Datum for this one is a leg's hinge axis, x outboard, z up. The piece carries a folding drone leg under the body's plate, whose underside is at z 14.5, with 3.2 mm screw holes at x -16 and +1.

The leg's head is 8 mm thick. Round the hinge it is 10.5 mm across, and it has a tail 8 mm across, 12 mm from the hinge, with an M3 thread. The tail points 127° up from outboard with the leg standing and 187° with it folded. Both positions need a stop and a lock that the owner works with one key. The hinge bolt is M3.

A hard landing brings 4.3 N m about the hinge. An 8 mm rail passes along the hinge's direction at x -6.2, z -10, and must not be touched. Each drone has four; we need 20,000 a year, for outdoor use.

A landing of 4.3 N m at 12 mm is 358 N on the lock, so I carry its screw in double shear. Two cheeks, each 3 mm thick at the outboard edge, stand 8.3 mm apart there round the 8 mm head. Draft leaves them 2.9 mm at the standing leg's lock, so the load on their 3 mm screw is about 21 MPa, which glass-filled nylon bears.

The cheeks have a 3.2 mm hinge hole and two more pairs, at 127° and 187°, so one screw locks the leg in either place. The stops are moulded in: the edge of a window in the 4 mm base meets the standing leg, and a bridge between the cheeks catches the folded tail.

Below the hinge the cheeks arch to z -4.2, which leaves at least 1.6 mm round the rail. The base has two 4 mm holes for threaded inserts at the plate's screws. At 20,000 a year, moulding gives fork, stops and holes in one shot, with two slides. Without draft, the cheeks' inner faces would drag along some 25 mm of the fork's slide. So each opens by 0.5° toward the inboard end, where that slide leaves: the gap is 8.3 mm at the outboard edge, and the cheeks lose at most 0.23 mm inboard. The base's underside rises and the bridge's top falls by the same 0.5° toward that end, which takes at most 0.15 mm off the base. Both slope about the place where the tail meets them, so the stops keep their positions. Sloped from the outboard edge, the bridge would lie 0.16 mm too low under the folded tail, and the lock screw has only 0.1 mm to spare round it. The outline has 0.5° each way from the middle of the width, except the face against the plate: that is flat, formed by the slide that cores the window and the insert holes. The window opens by 0.5° toward the plate; the holes, at most 4 mm deep, stay straight.

CAD program (CadQuery, mm):

```python
"""Gear bracket. Origin on the hinge, x outboard."""

import math
import cadquery as cq

ARM_Z = 237.5  # the arms' axes above the floor
M3_CLEAR = 3.2
INSERT_D = 4
PLATE_GAP = 20
LOWER_T = 2
LOWER_TOP = ARM_Z - PLATE_GAP / 2
LOWER_Z = LOWER_TOP - LOWER_T
CORNER_R = 4
HINGE_Z = 211
GEAR_FOLD = 60
TONGUE_W, CHEEK_T, CLEVIS_PLAY, BRACKET_BASE = 8, 3, 0.3, 4
BRACKET_W, BRACKET_H = TONGUE_W + CLEVIS_PLAY + 2 * CHEEK_T, LOWER_Z - HINGE_Z
BRACKET_SCREWS, TAIL_WINDOW = (-16, 1), (-12.5, -2.5)  # the window's outer edge stops the standing leg
CHEEK = [(-20, BRACKET_H + 1), (-20, 10.5), (-15.5, 6), (-15.5, -8.5), (-12, -8.5), (-9, -4.2), (-3.5, -4.2), (-1.5, -5.4), (6.2, -5.4), (4.94, BRACKET_H + 1)]  # arches over the rail; 1 mm too high, to be cut flat at the plate
CHEEK_R = 1.5
TAIL_R = 12
TAIL_ANGLE = 127
TAIL_D = 8
BRIDGE_Z = TAIL_R * math.sin(math.radians(TAIL_ANGLE + GEAR_FOLD)) - TAIL_D / 2  # the bridge between the cheeks stops the folded leg
REST_X = TAIL_R * math.cos(math.radians(TAIL_ANGLE + GEAR_FOLD))  # where the folded tail rests on the bridge
BRACKET_DRAFT = 0.5
SLOPE = math.tan(math.radians(BRACKET_DRAFT))
FORK_X, BRIDGE_END = (-21, 6.2), -9  # the fork from past the inboard end to the outboard edge; the bridge ends before the arch


def polar(r, angle):
    return r * math.cos(math.radians(angle)), r * math.sin(math.radians(angle))


# opens inboard, where its slide leaves; base and bridge slope about the two stops
roof = [(x, BRACKET_H - BRACKET_BASE + (TAIL_WINDOW[1] - x) * SLOPE) for x in FORK_X]
floor = [(x, BRIDGE_Z + (x - REST_X) * SLOPE) for x in (BRIDGE_END, FORK_X[0])]
narrow = (TONGUE_W + CLEVIS_PLAY) / 2
wide = narrow + (FORK_X[1] - FORK_X[0]) * SLOPE
fork = (
    cq.Workplane("XZ")
    .polyline([*roof, (FORK_X[1], BRIDGE_Z), *floor])
    .close()
    .extrude(BRACKET_W, both=True)
    .intersect(
        cq.Workplane("XY")
        .polyline([(FORK_X[0], -wide), (FORK_X[1], -narrow), (FORK_X[1], narrow), (FORK_X[0], wide)])
        .close()
        .extrude(BRACKET_H, both=True)
    )
)

cheek = (
    cq.Sketch()
    .polygon([*CHEEK, CHEEK[0]])
    .vertices("not (>X or >Y)")
    .fillet(CHEEK_R)
    .reset()
    .vertices(">X")
    .fillet(CORNER_R)
    .reset()
)

# flat against the plate
above = cq.Workplane("XY", origin=(0, 0, BRACKET_H)).box(
    3 * BRACKET_W, 2 * BRACKET_W, BRACKET_BASE, centered=(True, True, False)
)

# window, which opens toward the plate
window = (
    cq.Workplane("XY", origin=(sum(TAIL_WINDOW) / 2, 0, BRACKET_H - BRACKET_BASE - 1))
    .rect(TAIL_WINDOW[1] - TAIL_WINDOW[0], TONGUE_W + CLEVIS_PLAY)
    .extrude(BRACKET_BASE + 2, taper=-BRACKET_DRAFT)
)

# hinge hole, and the lock screw's holes for the standing and the folded leg
pins = (
    cq.Workplane("XZ")
    .pushPoints([(0, 0), polar(TAIL_R, TAIL_ANGLE), polar(TAIL_R, TAIL_ANGLE + GEAR_FOLD)])
    .circle(M3_CLEAR / 2)
    .extrude(BRACKET_W, both=True)
)

# right through the sloping base
inserts = (
    cq.Workplane("XY")
    .pushPoints([(x, 0) for x in BRACKET_SCREWS])
    .circle(INSERT_D / 2)
    .extrude(BRACKET_H)
)

bracket = (
    cq.Workplane("XZ")
    .placeSketch(cheek)
    .extrude(BRACKET_W / 2, both=True, taper=BRACKET_DRAFT)
    .cut(above)
    .cut(fork)
    .cut(window)
    .cut(pins)
    .cut(inserts)
)

result = bracket
```
